- Fixed red background behind two indicator windows; a moving green vane covers one window at a time.
- Datum: the vane's pivot axis; z from the partition's face, toward the frame's web at z 15.7.
- Windows: centred 3.8 mm above and below the axis, 2.4 mm high, z 4.9 to 10.3.
- Vane: inner radius 16.6 mm. Its arm is 4 mm wide, lies from z 13.6 to 15.4, and swings 16° each way.
- Partition: 1.6 mm thick, with two 2.0 mm holes 12.5 mm forward of the axis, 3.5 mm above and below it. The part must stay put without screws or glue.
- It carries no load.
- 100,000 are needed a year.

This part only has to be red, stay put and keep out of the vane's way. I mould it in red PA6, so the colour cannot wear off.

- The visible wall is a curved strip, 1.2 mm thick, with an outer radius of 16.2 mm. That leaves 0.4 mm to the vane.
- It spans 30° each way, 8.1 mm above and below the axis, so both windows show red to their edges, also from an angle.
- A 1.5 mm foot lies on the partition. Two 2.08 mm pegs press into its holes.
- At 16° the vane's arm reaches 6.4 mm from the middle. A cutout 6.8 mm each way, from z 12.1 on, lets it pass and stays clear of the windows, which end at z 10.3.
- The two legs beside the cutout end 0.2 mm from the web, so the pegs cannot work out of their holes.

The model, in CadQuery:

```python
"""Red plate. The origin is on the vane's pivot axis, with x forward and y up.
The partition's face is at z 8.4, and z falls from there toward the web."""

import math

import cadquery as cq

DRAFT, WALL, RIB = 0.5, 1.7, 1.5
WEB = -9
PARTITION, DECK = 8.4, 10  # its two faces
PIVOT = 52
DRUM_R = 17.7
WINDOW_X = 0.8
FLAG_T = 1.2
RED_PEGS = [(PIVOT + 12.5, v) for v in (-3.5, 3.5)]
TIGHT = 0.08  # of a plastic peg in its hole


def turned(u, angle):
    """A point on the x axis, turned about the origin."""
    a = math.radians(angle)
    return (u * math.cos(a), u * math.sin(a))


def narrowing(height):
    """How far a drafted face leans over a height."""
    return height * math.tan(math.radians(DRAFT))


radius = DRUM_R - FLAG_T - 0.3
inner = radius - 5.2
foot = (
    cq.Workplane("XY", origin=(0, 0, PARTITION - RIB))
    .moveTo(*turned(inner, -30))
    .lineTo(*turned(radius, -30))
    .threePointArc((radius, 0), turned(radius, 30))
    .lineTo(*turned(inner, 30))
    .threePointArc((inner, 0), turned(inner, -30))
    .close()
    .extrude(RIB)
)

top, bottom = PARTITION - RIB, WEB + WALL + 0.2  # the web keeps the pegs in their holes
lean = narrowing(top - bottom)
wedge = (
    cq.Workplane("XY", origin=(0, 0, top))
    .polyline([(0, 0), turned(60, -30), turned(60, 30)])
    .close()
    .extrude(bottom - top, taper=DRAFT)
)
vane = (
    cq.Workplane("XZ")
    .polyline([
        (-radius, top),
        (-radius + FLAG_T, top),
        (-radius + FLAG_T - lean, bottom),
        (-radius + lean, bottom),
    ])
    .close()
    .revolve(360, (0, 0), (0, 1))
    .intersect(wedge)
)

# way for the flag's arm
arm_top = WINDOW_X - 4.5
arm_v = 6.8 + narrowing(arm_top - WEB)
arm_way = (
    cq.Workplane("YZ")
    .polyline([(-6.8, arm_top), (6.8, arm_top), (arm_v, WEB), (-arm_v, WEB)])
    .close()
    .extrude(DRUM_R)
)

pegs = (
    cq.Workplane("XY", origin=(0, 0, PARTITION))
    .pushPoints([(u - PIVOT, v) for u, v in RED_PEGS])
    .circle((2 + TIGHT) / 2)
    .extrude(DECK - PARTITION)
)

result = foot.union(vane).cut(arm_way).union(pegs).faces(">Z").edges().chamfer(0.3)
```
